This base carries a 10 kg six-axis welding arm on a closed steel floor plate and houses one turn of its two cable looms, 16 and 12 mm thick; 300 are needed a year. From the floor on the arm's turning axis, with x across, y rearward and z up, it meets four M16 anchors on a 320 mm square; two 12 mm dowels at x ±120, y −165; a fixed reducer carrier at z 230, 160 across, with eight M10 threads on a 130 circle, an 8 mm dowel at x 65 and a grease outlet at x −65; a tube flange under it, 76 across, 4 thick; an upright 25 mm stop pin at y 165, entering at z 200; a connector plate, 194 x 138, at y 275, z 75; a battery lid, 164 x 78, at y 232, z 153; and two loom clips, with M5 screws at x −22 and 36, y 218, z 64. Above it turn the reducer's case, 182 across, from z 235, and the turret's rim, 256 across, from z 238, with a zero notch on the −x side. A crash brings 5 kN m of overturning, and the pin takes 7.4 kN.

The base stands still, so weight does no harm, and a hollow shape with a cable box suits sand-cast ductile iron, milled afterwards.

The 370 mm square foot, 22 thick, surrounds the anchors. The crash puts up to 5 / 0.45 = 11 kN on one of them, when the arm points over a corner, and crossed ribs lead toward them. The round wall is about 8 thick. The deck is 24 in the middle, of which 20 remain under the carrier's 4 mm pilot, and its M10 screws enter from below. Outside a 188 mm circle it thins to 14, and to about 10 near the wall.

The underside stays open: it gives access to those screws, and the floor plate closes it. The pilot centres the carrier, so its dowel gets a slot that points at the axis.

The stop pin sits 45 deep in a reamed socket in its own boss, held by a set screw. Old grease runs down a well and out through a cross hole to a plug on the side. O-ring grooves seal the carrier, the tube and the well. The foot also has four M8 levelling threads.

CAD program (build123d, mm):

```python
"""Base."""

import math
from collections import namedtuple
from build123d import *

Holes = namedtuple("Holes", "plane spots d depth kind", defaults=["drill"])  # kind: drill, flat, ream, slot, tap or tap through
Seat = namedtuple("Seat", "plane d depth lead", defaults=[0.5])  # a bored recess with its lead-in
Groove = namedtuple("Groove", "plane d")  # in a face, for an O-ring of that outside diameter
Mark = namedtuple("Mark", "plane ends depth", defaults=[3])  # a zero notch; at zero a blade gauge enters it and its mate across the joint
Reducer = namedtuple("Reducer", "name ratio od flange pcd count screw body depth out_z out_d out_pcd out_count out_screw out_depth dowel hub hub_z bore grams")
PITCH = {3: 0.5, 4: 0.7, 5: 0.8, 6: 1, 8: 1.25, 10: 1.5, 12: 1.75, 16: 2, 32: 1.5}
PLUGS = {10: (1, 8, 14, 5), 16: (1.5, 12, 21, 8)}  # DIN 908: fine pitch, length, collar, key
CLEAR = {3: 3.4, 4: 4.5, 5: 5.5, 6: 6.6, 8: 9, 10: 11}
DOWEL_FLOAT, DOWEL_PLAY = 0.6, 0.02  # a dowel's slot points at the axis: the pilot centres the link, the dowel only clocks it, and the screws carry the torque
O_RING_GROOVE = (2.7, 1.6)
DRAFT = 1.5
EDGE_BREAK = 0.4  # on the machined edges that a hand or a cable meets; the foot's holes are drawn with it, the other such edges square
MARK_W = 5


def facing(way, at=(0, 0, 0)):
    """The plane through a point that looks along one of the six directions."""
    normal = [(axis == way[1]) * (1 if way[0] == "+" else -1) for axis in "XYZ"]
    return Plane(at, x_dir=(0, 1, 0) if way[1] == "X" else (1, 0, 0), z_dir=normal)


def polar(radius, angle):
    return radius * math.cos(math.radians(angle)), radius * math.sin(math.radians(angle))


def circle_of(pcd, count, start=0):
    return [polar(pcd / 2, start + k * 360 / count) for k in range(count)]


def corners(width, height, u=0, v=0):
    return [(u + i * width / 2, v + j * height / 2) for i, j in ((1, 1), (-1, 1), (-1, -1), (1, -1))]


def output_spots(unit):
    return circle_of(unit.out_pcd, unit.out_count, 180 / unit.out_count)


def dowel_spot(unit):
    return [(unit.out_pcd / 2, 0)]


R1 = Reducer("cycloidal reducer, hollow, 32.54 to 1, 490 N m", 32.54, 222, 20, 208, 8, 8, 182, 22, 46, 160, 130, 8, 10, 19, 8, 92, -30, 56, 14600)
FOOT, FOOT_T, FOOT_CORNER = 370, 22, 30
BASE_H, BASE_R, BASE_TOP_R, BASE_WALL, BASE_DECK = 234, 162, 132, 8, 24
BOX_W, BOX_H, BOX_Y, BOX_SPREAD = 200, 150, 275, 4
BOX_WINDOW, BATTERY_WINDOW, BATTERY_Y = (164, 110), (132, 58), 232
BOX_WINDOW_CORNER, BATTERY_WINDOW_CORNER = 10, 8
BASE_RIB = [(FOOT_T - 1, 396, 14), (130, 300, 9)]  # height, length across the base, width
STOP_R, STOP_BOSS = 165, (48, 66)  # the J1 stop pin holds the drive's peak; a run-away at full speed and reach bends it 25 degrees, and it is renewed
STOP_PIN_D = 25
STOP_SOCKET = Holes(facing("+Z", (0, STOP_R, 200)), [(0, 0)], STOP_PIN_D, 45, "ream")
STOP_SCREW_TAP = Holes(facing("+X", STOP_SOCKET.plane.offset(-22).origin + (STOP_BOSS[0] / 2, 0, 0)), [(0, 0)], 6, 12, "tap through")
BASE_TOP = facing("+Z", (0, 0, BASE_H))
BASE_UNDER_DECK = facing("-Z", (0, 0, BASE_H - BASE_DECK))
BASE_BACK = facing("+Y", (0, BOX_Y, BOX_H / 2))
BATTERY_LAND = facing("+Z", (0, BATTERY_Y, BOX_H + 3))
J1_PILOT = Seat(BASE_TOP, R1.out_d, 4)
TUBE_SEAT = Seat(BASE_TOP.offset(-J1_PILOT.depth), 76, 4)
J1_BOLTS = Holes(BASE_TOP.offset(-J1_PILOT.depth), output_spots(R1), CLEAR[R1.out_screw], BASE_DECK - J1_PILOT.depth)
J1_DOWEL = Holes(J1_BOLTS.plane, dowel_spot(R1), R1.dowel, 11, "slot")
J1_GROOVE, TUBE_GROOVE = Groove(J1_BOLTS.plane, 94), Groove(TUBE_SEAT.plane.offset(-TUBE_SEAT.depth), 68)
DRAIN_X, DRAIN_PAD, DRAIN_SPOT = -144, (40, 28), (-R1.out_pcd / 2, 0)  # old J1 grease leaves through the carrier and the deck, to a plug on the side
DRAIN_FACE = facing("-X", (DRAIN_X, 0, BASE_H - 15))
DRAIN_TAP, DRAIN_SINK = Holes(DRAIN_FACE, [(0, 0)], 10, 12, "tap through"), Holes(DRAIN_FACE.offset(4), [(0, 0)], 18, 4, "flat")
DRAIN_WAY = Holes(DRAIN_FACE, [(0, 0)], 9, DRAIN_SPOT[0] - DRAIN_X + 4.5)
DRAIN_WELL = Holes(J1_BOLTS.plane, [DRAIN_SPOT], 8, J1_BOLTS.plane.origin.Z - DRAIN_FACE.origin.Z)
DRAIN_GROOVE = Groove(Plane(J1_BOLTS.plane.from_local_coords(DRAIN_SPOT)), 17)
BASE_MARK = Mark(BASE_TOP, [(DRAIN_X - 8, 0), (-112, 0)])
ANCHORS = Holes(facing("-Z"), corners(320, 320), 18, FOOT_T)  # for M16 anchors
FLOOR_DOWELS = Holes(facing("-Z"), [(-120, 165), (120, 165)], 12, 14, "ream")
LEVELLING_TAPS = Holes(facing("-Z"), corners(330, 250), 8, FOOT_T, "tap through")
FOOT_MOUTHS = [Seat(facing("+Z", (*spot, FOOT_T)), holes.d, FOOT_T, EDGE_BREAK) for holes in (ANCHORS, LEVELLING_TAPS) for spot in holes.spots]  # countersinks
PLATE_TAPS = Holes(BASE_BACK, corners(180, 124) + [(0, 62), (0, -62)], 5, 10, "tap")
LID_TAPS = Holes(BATTERY_LAND, corners(148, 60), 4, 9, "tap")
HAN_X = (-38, 22)
LOOMS = [(16, -9), (12, 9)]
CLIP_POST = (34, 16)
CLIP_SCREW = {16: 16, 12: 14}  # from the loom's axis
CLIP_TAPS = Holes(facing("+Z", (0, 218, 64)), [(x + CLIP_SCREW[d], 0) for x, (d, _) in zip(HAN_X, LOOMS)], 5, 11, "tap")
LID_SIZE = (164, 78)
BATTERY_PAD = (LID_SIZE[0] + 4, LID_SIZE[1] + 4, 10)  # length, width, corner
J1_TUBE_BORE = 43


def turn(plane, outline, mode=Mode.ADD):
    """Revolves (radius, height) points about the plane's normal; a third number rounds that corner."""
    with BuildSketch(Plane(plane.origin, x_dir=plane.x_dir, z_dir=-plane.y_dir)) as half:
        Polygon(*[p[:2] for p in outline], align=None)
        for r, z, radius in [p for p in outline if len(p) == 3]:
            fillet(half.vertices().sort_by_distance((r, z, 0))[0], radius)
    revolve(half.sketch, Axis(plane.origin, plane.z_dir), mode=mode)


def rod(plane, d, low, high, spots=((0, 0),), mode=Mode.ADD):
    """Cylinders between two heights over the plane."""
    with Locations(plane.offset((low + high) / 2)):
        with Locations(*spots):
            Cylinder(d / 2, abs(high - low), mode=mode)


def pad(plane, size, corner, low, high, at=(0, 0), taper=0, mode=Mode.ADD):
    """A block with round corners between two heights over the plane."""
    with BuildSketch(plane.offset(low)) as outline:
        with Locations(at):
            RectangleRounded(*size, corner)
    extrude(outline.sketch, high - low, taper=taper, mode=mode)


def bore(*seats):
    for plane, d, depth, lead in seats:
        turn(plane, [(0, 0), (d / 2 + lead, 0), (d / 2, -lead), (d / 2, -depth), (0, -depth)], Mode.SUBTRACT)


def face_groove(*grooves):
    width, depth = O_RING_GROOVE
    for plane, d in grooves:
        turn(plane, [(d / 2 - width, 0), (d / 2, 0), (d / 2, -depth), (d / 2 - width, -depth)], Mode.SUBTRACT)


def notch(*marks):
    for plane, ends, depth in marks:
        with BuildSketch(plane.offset(-depth)) as slot:
            SlotCenterPoint((Vector(ends[0]) + Vector(ends[1])) / 2, ends[1], MARK_W)
        extrude(slot.sketch, depth + 2, mode=Mode.SUBTRACT)


def tap_drill(holes):
    """Diameter and depth of the hole under a thread."""
    pitch = PLUGS[holes.d][0] if holes.d in PLUGS and holes.kind == "tap through" else PITCH[holes.d]
    return holes.d - pitch, holes.depth + 2 * pitch


def dowel_slot(holes):
    with BuildSketch(holes.plane) as slot:
        with Locations(*holes.spots):
            SlotCenterToCenter(DOWEL_FLOAT, holes.d + DOWEL_PLAY)
    extrude(slot.sketch, -holes.depth, mode=Mode.SUBTRACT)


def drill(*patterns):
    for holes in patterns:
        if holes.kind == "slot":
            dowel_slot(holes)
        else:
            rod(holes.plane, holes.d, -holes.depth, 0, holes.spots, Mode.SUBTRACT)
        if holes.kind == "tap":
            core, depth = tap_drill(holes)
            rod(holes.plane, core, -depth, 0, holes.spots, Mode.SUBTRACT)


def cable_box_outline(stock=0):
    with BuildSketch() as outline:
        Polygon((BOX_W / 2 + BOX_SPREAD, stock), (BOX_W / 2, -BOX_H), (-BOX_W / 2, -BOX_H), (-BOX_W / 2 - BOX_SPREAD, stock), align=None)
        fillet(vertices().group_by(Axis.Y)[0], 10)
    return outline.sketch


def base_skin(stock=0):
    with BuildPart() as skin:
        turn(Plane.XY, [(0, 0), (BASE_R + 12, 0), (BASE_R + 12, FOOT_T), (BASE_R - 1, FOOT_T, 8), (BASE_R - 6, BOX_H), (BASE_TOP_R + 6, BASE_H - 6, 16), (BASE_TOP_R - 14, BASE_H - 4), (BASE_TOP_R - 16, BASE_H + stock), (0, BASE_H + stock)])
        pad(Plane.XY, (FOOT, FOOT), FOOT_CORNER, -stock, FOOT_T, taper=DRAFT)
        with BuildSketch(facing("+Y")):
            add(cable_box_outline(stock))
        extrude(amount=BOX_Y + stock)
        pad(BATTERY_LAND, BATTERY_PAD[:2], BATTERY_PAD[2], -4, stock, taper=DRAFT)
        for angle in (45, 135):  # ribs toward the anchors
            for z, length, width in BASE_RIB:
                with BuildSketch(Plane.XY.offset(z)):
                    Rectangle(length, width, rotation=angle)
            loft(ruled=True)
        pad(STOP_SOCKET.plane, STOP_BOSS, 21, BOX_H - 4 - STOP_SOCKET.plane.origin.Z, 0, (0, -11), DRAFT)
        pad(BASE_TOP, DRAIN_PAD, 4, -54, stock, (DRAIN_X - 3.5 + DRAIN_PAD[0] / 2, 0), DRAFT)
    return skin.part


def base_room(stock=0):
    with BuildPart() as room:
        under = BASE_H - BASE_DECK
        turn(Plane.XY, [(0, -stock), (BASE_R - BASE_WALL, -stock), (BASE_R - BASE_WALL - 6, BOX_H - 2), (BASE_TOP_R - 1, under + 10, 10), (R1.out_d / 2 + 14, under + 10), (R1.out_d / 2 + 4, under), (0, under)])
        if stock:
            rod(BASE_UNDER_DECK, R1.out_pcd + 22, 0, stock, mode=Mode.SUBTRACT)
        pad(BASE_BACK, (BOX_W - 2 * BASE_WALL, BOX_H - 2 * BASE_WALL - 6), 12, -BOX_Y + 60, -14, (0, -1))
        pad(BASE_BACK, BOX_WINDOW, BOX_WINDOW_CORNER, -20, stock)
        pad(BATTERY_LAND, BATTERY_WINDOW, BATTERY_WINDOW_CORNER, -20, stock)
        rod(BASE_TOP, J1_TUBE_BORE + 5, -BASE_DECK - 10, stock)
        pad(BASE_UNDER_DECK, (70, 20), 4, -14, 0, (DRAIN_X + 31, 0), mode=Mode.SUBTRACT)  # rib round the drain
        for u, v in CLIP_TAPS.spots:
            pad(CLIP_TAPS.plane, CLIP_POST, 6, 4 - CLIP_TAPS.plane.origin.Z, 0, (u - 7, v), mode=Mode.SUBTRACT)
    return room.part


with BuildPart() as base:
    add(base_skin())
    add(base_room(), mode=Mode.SUBTRACT)
    bore(J1_PILOT, TUBE_SEAT, *FOOT_MOUTHS)
    face_groove(J1_GROOVE, TUBE_GROOVE, DRAIN_GROOVE)
    drill(J1_BOLTS, J1_DOWEL, ANCHORS, FLOOR_DOWELS, LEVELLING_TAPS, PLATE_TAPS, LID_TAPS, CLIP_TAPS, STOP_SOCKET, STOP_SCREW_TAP, DRAIN_SINK, DRAIN_TAP, DRAIN_WAY, DRAIN_WELL)
    notch(BASE_MARK)

result = base.part
```
